Two joints of a camera arm end in a hollow steel axle whose last ball bearing has to be clamped and covered. The part does both. Measure from the outer side of that bearing's inner ring.

- The inner ring is 35 mm in the bore and 43.6 mm across at its side. It needs about 10 kN of clamping.
- The axle ends 1.5 mm below the datum. It is tapped M26 × 1.5 for 18 mm from its end.
- The surrounding housing or retainer stands still while the axle turns, or the other way round. It has a 56 mm opening and rises 3 to 3.3 mm above the datum.
- Screw heads stand round it from 38 mm radius.
- Dust must be kept out of the opening.
- It has to come off for service, with no room at its side for a spanner.

Sixty are needed a year.

A hollow screw with a wide head clamps and covers in one piece. It is turned from 7075-T6.

Its boss is 42 mm across, so it presses on the inner ring and stays off the seal. The boss is 4 mm high, which lifts the 66 mm flange 0.7 to 1 mm clear of the housing. The flange laps the opening by 5 mm all round and stays inside the screw heads.

The thread is M26 × 1.5, 12 mm long, below a run-out groove. The groove is the weakest place: 23.8 mm outside and 20 mm inside, or 131 mm², which sees 76 MPa at 10 kN.

That clamping takes roughly 0.2 × 26 mm × 10 kN = 52 N m. A pin spanner gives it from the front, in four 4 mm holes on a 25 mm radius. They are 2.5 mm deep, so they don't break through the 4 mm flange. With two pins, each hole bears about 100 MPa.

The model, in CadQuery:

```python
"""Axle cap."""

import cadquery as cq

EDGE = 0.3
INNER_SHOULDER = 42
CAP_D, CAP_THICK, CAP_BOSS, CAP_PINS = 66, 4, 4, 25
CAP_THREAD, CAP_PITCH, CAP_THREAD_LONG = 26, 1.5, 16
BORE, GROOVE_LONG = 20, 4


def relief(d, pitch):
    """Diameter of the run-out groove of a male thread."""
    return round(d - 1.5 * pitch, 1)


def make_axle_nut():
    """A hollow screw that draws the inner rings together; z = 0 bears on the ring, and a pin spanner turns its flange."""
    thread = (
        cq.Workplane("XY", origin=(0, 0, -CAP_THREAD_LONG))
        .circle(CAP_THREAD / 2)
        .extrude(CAP_THREAD_LONG - GROOVE_LONG)
        .faces("<Z").chamfer(1)
        .faces(">Z").chamfer(EDGE)
    )
    groove = (
        cq.Workplane("XY", origin=(0, 0, -GROOVE_LONG))
        .circle(relief(CAP_THREAD, CAP_PITCH) / 2)
        .extrude(GROOVE_LONG)
    )
    boss = (
        cq.Workplane("XY")
        .circle(INNER_SHOULDER / 2)
        .extrude(CAP_BOSS)
        .faces("<Z").chamfer(EDGE)
    )
    flange = (
        cq.Workplane("XY", origin=(0, 0, CAP_BOSS))
        .circle(CAP_D / 2)
        .extrude(CAP_THICK)
        .faces("<Z or >Z").chamfer(EDGE)
    )
    return (
        thread.union(groove).union(boss).union(flange)
        .faces(">Z").workplane(origin=(0, 0, 0))
        .hole(BORE)
        .faces("<Z or >Z").edges(cq.selectors.RadiusNthSelector(0)).chamfer(EDGE)
        .faces(">Z").workplane(origin=(0, 0, 0))
        .polarArray(CAP_PINS, 45, 360, 4)
        .hole(4, CAP_THICK - 1.5)
    )


result = make_axle_nut()
```
